- Locks a turning disc in either of two positions by entering a radial hole. All distances are from the disc's axis.
- Disc hole: 10.2 mm wide, floor at 38.5 mm, mouth at 48.5 mm.
- Guide: a 10 H7 bore from 68 to 95 mm, then a 12 mm bore out to 118 mm.
- Drive: a small cylinder with 15 mm stroke. Its 10 mm rod has an M6 thread 10 mm deep, and its end stands at 97 mm when locked.
- Load: 70 N m on the disc, at every tightening.
- The bolt must slide in under a light spring of about 15 N, and be tightened to the rod by hand.
- Workshop air with oil mist; five a year.

Taken at the middle of the engaged length, 44.25 mm from the axis, 70 N m becomes 1580 N. That acts 23.75 mm out from the guide and bends the bolt with 37.5 N m. At 9.96 mm diameter the stress is 37,500 / 97 = 390 MPa. Mild steel would yield, so I use 42CrMo4 bought at 30 HRC. It is turned and then ground, with no heat treatment to distort it.

The 9.96 mm body slides in the H7 bore with at least 0.04 mm of play, so the weak spring can move it. It is 57 mm long, from the rod's end to a tip at 40 mm, 1.5 mm short of the hole's floor. A 0.7 mm chamfer helps it find the hole.

Behind the shoulder are a 2 mm undercut and 7 mm of M6 thread. A 3 mm cross hole takes a tommy bar. It lies 5 mm from the shoulder, at the far end of the guide, where hardly any bending is left.

The model, in FreeCAD:

```python
"""Lock bolt. z runs outward from its tip, which stands 40 mm from the disc's axis when locked."""

import FreeCAD as App
import Part
from FreeCAD import Vector

RIGHT = Vector(1, 0, 0)
LOCK_D = 10
LOCK_FIT = LOCK_D - 0.04
LOCK_BOLT = dict(outside=[(LOCK_FIT, 57), (4.6, 2), (6, 7)], edge=0.7)


def turn(outside, start=0, edge=0.5):
    """A turned piece of (diameter, length) steps along z, with both ends chamfered."""
    steps, z = [], start
    for d, length in outside:
        steps.append(Part.makeCylinder(d / 2, length, Vector(0, 0, z)))
        z += length
    piece = steps[0].multiFuse(steps[1:]).removeSplitter()
    ends = [e for e in piece.Edges
            if min(abs(e.CenterOfMass.z - start), abs(e.CenterOfMass.z - z)) < 1e-4]
    return piece.makeChamfer(edge, ends)


bolt = turn(**LOCK_BOLT)  # M6
bolt = bolt.cut(Part.makeCylinder(3 / 2, LOCK_D, Vector(-LOCK_D / 2, 0, 52), RIGHT))  # for a tommy bar

result = bolt
Part.show(result)
```
